People beside a moving robot must be able to strike its emergency stop from behind. The button's box needs an upright support on the rear lid.

- Lid: two M6 blind threads, 70 apart across the robot.
- The box's flat back stands 25 to 30 behind those threads, with the button's axis 178 above the lid.
- Box threads, M5: two 37 apart, 21 above the axis; two 54 apart, 61 below it.
- A blow of 300 N on the button, toward the front, must not bend the support for good.
- No sharp corners at hand height.
- Weather: rain, -30 to 60 °C.
- Needed: 50 a year.

The blow decides the thickness. At the foot of the plate 300 N makes about 53 N·m. The foot's screw holes leave 97 of its 110 width, so with 4.76 thickness the section modulus is 366 mm³ and the stress 145 MPa; 304 yields at about 205. A 3 mm sheet would reach 364 MPa and stay bent.

One bend makes an L. The foot runs 34 forward, so its two screws are open to a key from above and the box has the rear face to itself. Under the blow the foot presses on its front edge, 12 ahead of the screws, which then pull about 2.2 kN each; M6 bears that.

The upright is 208 high, enough to back the box's upper screws, and its top corners are rounded by 25. Four 5.5 holes take the box's screws from the front. The piece is laser-cut, bent and polished.

The part in build123d (millimetres):

```python
"""Back plate. Carries the stop button. The origin lies under the middle of its front face."""

from build123d import *

BRACKET_T = 4.76
CLEAR = {3: 3.4, 4: 4.5, 5: 5.5, 6: 6.6, 8: 9, 10: 11}  # clearance holes, ISO 273
DECK_Z = 438
STAND_FOOT = 34
BACK_PLATE_X, BACK_PLATE_Y, BACK_PLATE_W, BACK_PLATE_TOP, BACK_PLATE_R = -114, 322, 110, 646, 25
BACK_PLATE_HOLES = [(BACK_PLATE_X + x, BACK_PLATE_Y - 22) for x in (-35, 35)]
STATION_HOLES = [(-18.5, 637), (18.5, 637), (-27, 555), (27, 555)]
UP = (Align.CENTER, Align.CENTER, Align.MIN)
X, Y, Z = Vector(1, 0, 0), Vector(0, 1, 0), Vector(0, 0, 1)


def at(point, z_dir=Z, x_dir=None):
    return Location(Plane(point, x_dir or (Y if abs(z_dir.X) > 0.9 else X if abs(z_dir.X) < 0.1 else Z), z_dir))


def outline(plane, *corners):
    """A closed sketch through corners (u, v), or (u, v, radius)."""
    with BuildSketch(plane) as shape:
        Polygon(*[c[:2] for c in corners], align=None)
        for u, v, radius in (c for c in corners if len(c) > 2):
            fillet(shape.vertices().sort_by_distance((u, v, 0))[0], radius)
    return shape.sketch


def bent(plane, t, radius, *line):
    """The section of a bent sheet: one face runs along line, and the metal lies to its left."""
    ways = [(Vector(b) - Vector(a)).normalized() for a, b in zip(line, line[1:])]
    near, far = [], []
    for point, before, after in zip(line, [ways[0], *ways], [*ways, ways[-1]]):
        other = Vector(point) + Z.cross(before + after) * t / (1 + before.dot(after))
        turn = before.cross(after).Z
        outer, inner = ((), ()) if abs(turn) < 1e-6 else ((radius + t,), (radius,))
        near.append((*point, *(outer if turn > 0 else inner)))
        far.append((other.X, other.Y, *(inner if turn > 0 else outer)))
    return outline(plane, *near, *far[::-1])


def holes(d, depth, way, points):
    """Holes that begin at points and run along way."""
    with Locations(*[at(point, way) for point in points]):
        Cylinder(d / 2, depth, align=UP, mode=Mode.SUBTRACT)


high = BACK_PLATE_TOP - DECK_Z
with BuildPart() as plate:
    extrude(bent(Plane.YZ, BRACKET_T, BRACKET_T, (-STAND_FOOT, 0), (BRACKET_T, 0), (BRACKET_T, high)), BACK_PLATE_W / 2, both=True)
    fillet(plate.edges().filter_by(Axis.Y).group_by(Axis.Z)[-1], BACK_PLATE_R)
    holes(CLEAR[6], BRACKET_T, Z, [(x - BACK_PLATE_X, y - BACK_PLATE_Y) for x, y in BACK_PLATE_HOLES])
    holes(CLEAR[5], BRACKET_T, Y, [(x, 0, z - DECK_Z) for x, z in STATION_HOLES])

result = plate.part
```
